- Closes the front of a 50 mm air cylinder, guides its 20 mm rod and seals it; 500 mm/s, 10 bar, dust outside.
- Datum: the body's inner shoulder, on which the gland seats. Outward of it: a 52 H8 seat, a circlip's inner face at 5.15, the body's end at 10.3. Air holes break into the seat up to 1.0 from the datum.
- The 2 mm circlip closes to 37.9 inside while it is fitted, 0.15 clear of the gland.
- Bought parts to house: bush 20 × 23 × 10, pressed in with about 5 kN; rod seal 20 × 26 × 4 with wiper; O-ring 49.5 × 1.5; stop ring 42 × 27.5 × 2.5 on the inner face.
- Inward, the piston stops at 2.5. It has a recess 30 in diameter and 5.4 deep, and overruns by up to 0.9.
- Loads: 6.2 kN outward; 470 N sideways at the bush.
- 1,500 a year.

Everything here is round, and the bush must run true to the rim, so the gland is turned from 6061-T6 bar. Rim, bush seat and seal groove are cut in one chucking, the nose in a second; then it is anodised.

The rim is 5.15 long: a 2.25 land at the circlip, the O-ring's groove, and a short land on the shoulder. That keeps the O-ring outboard of the air holes.

Bush and seal are longer together than the rim. A 29 mm hub therefore reaches 6.6 inward into the piston's recess, 1.3 short of its floor, and a 32 mm nose stands 4.6 out through the circlip. The nose's 4 mm root radius still lets the closed circlip past.

A solid shoulder of 1.05 stays between seal groove and bush. Pressing shears it at 5,000 / (π × 23 × 1.05) = 66 MPa. A 27.5 mm groove at the hub's root holds the stop ring.

The part in OpenSCAD (millimetres):

```openscad
// Gland, turned about X: x = 0 is the nose's outer end and +X points into the cylinder, so the body's shoulder is at x = 9.75.

$fn = 180;

ROD_SIZE = 20;
HARD_COAT = 0.025;  // on the body
CAP_COAT = 0.01;  // on the gland
EDGE = 0.3;  // broken edges and small lead-ins
SEAT_SIZE = 52;  // counterbore for the gland, H8
SEAT_DEPTH = 10.3;
SEAT_D = SEAT_SIZE + HARD_COAT;
CLIP_LIP = 3;
CLIP_SLOT = 2.15;
RIM_D = SEAT_SIZE - 0.03 - CAP_COAT;  // 52 f7 once it is anodised
RIM_L = SEAT_DEPTH - CLIP_LIP - CLIP_SLOT;  // leaves 0.15 of end play for the circlip to spring in
RIM_LAND = 2.25;  // bears on the circlip, and centres the gland
RIM_LEAD = [0.3, 0.15];  // length and rise
CAP_GROOVE_D = 49.6;  // squeezes the ring by 20%
CAP_GROOVE_W = 1.85;
NOSE_D = 32;  // stands through the circlip
NOSE_L = 4.6;
NOSE_R = 4;  // root radius, leaves the closed circlip its room of 37.9
BUMPER_OD = 42;
BUMPER_ID = 27.5;
BUMPER_T = 2.5;
HUB_D = 29;
HUB_L = 6.6;  // leaves a solid shoulder behind the rod seal's groove, which the bush is pressed against
BUSH_OD = 23;
BUSH_L = 10;
BUSH_SEAT = BUSH_OD + CAP_COAT;  // 23 H7 once it is anodised
BUSH_LEAD = [1, 0.35];  // 20 degree lead-in of the bush and of its seat, length and rise
SEAL_OD = 26;
SEAL_WALL = 1;
SEAL_GROOVE_W = 4.3;
MOUTH_D = 22;  // ahead of the rod seal
THROAT_D = 20.5;  // behind the rod seal
HUB_AT = NOSE_L + RIM_L;
GLAND_L = HUB_AT + HUB_L;
GLAND_GROOVE_AT = NOSE_L + RIM_LAND;

// Half section of a round piece from [x, diameter] corners, with x going up.
module turned(outline) {
    polygon([for (p = outline) [p[1] / 2, p[0]]]);
}

// Half section of a plain groove between two diameters.
module groove(start, width, d_from, d_to) {
    turned([[start, d_from], [start + width, d_from], [start + width, d_to], [start, d_to]]);
}

// Root radius between the nose and the rim.
nose_root = [
    for (i = [0 : 32])
        let (a = 90 * i / 32)
        [NOSE_L - NOSE_R * (1 - sin(a)), NOSE_D + 2 * NOSE_R * (1 - cos(a))]
];

gland_outside = concat(
    [[0, NOSE_D - 2 * EDGE], [EDGE, NOSE_D]],
    nose_root,
    [
        [NOSE_L, RIM_D], [HUB_AT - RIM_LEAD[0], RIM_D], [HUB_AT, RIM_D - 2 * RIM_LEAD[1]],
        [HUB_AT, HUB_D], [GLAND_L - 2 * EDGE, HUB_D], [GLAND_L, HUB_D - 4 * EDGE]
    ]
);

seat = GLAND_L - BUSH_L;
gland_inside = [
    [GLAND_L, BUSH_SEAT + 2 * BUSH_LEAD[1]], [GLAND_L - BUSH_LEAD[0], BUSH_SEAT], [seat, BUSH_SEAT], [seat, THROAT_D],
    [SEAL_WALL, THROAT_D], [SEAL_WALL, MOUTH_D], [EDGE, MOUTH_D], [0, MOUTH_D + 2 * EDGE]
];

module gland() {
    rotate([0, 90, 0])
        rotate_extrude()
            difference() {
                turned(concat(gland_outside, gland_inside));
                groove(GLAND_GROOVE_AT, CAP_GROOVE_W, CAP_GROOVE_D, SEAT_D);
                groove(HUB_AT, BUMPER_T, BUMPER_ID, BUMPER_OD);
                groove(SEAL_WALL, SEAL_GROOVE_W, ROD_SIZE, SEAL_OD);
            }
}

gland();
```
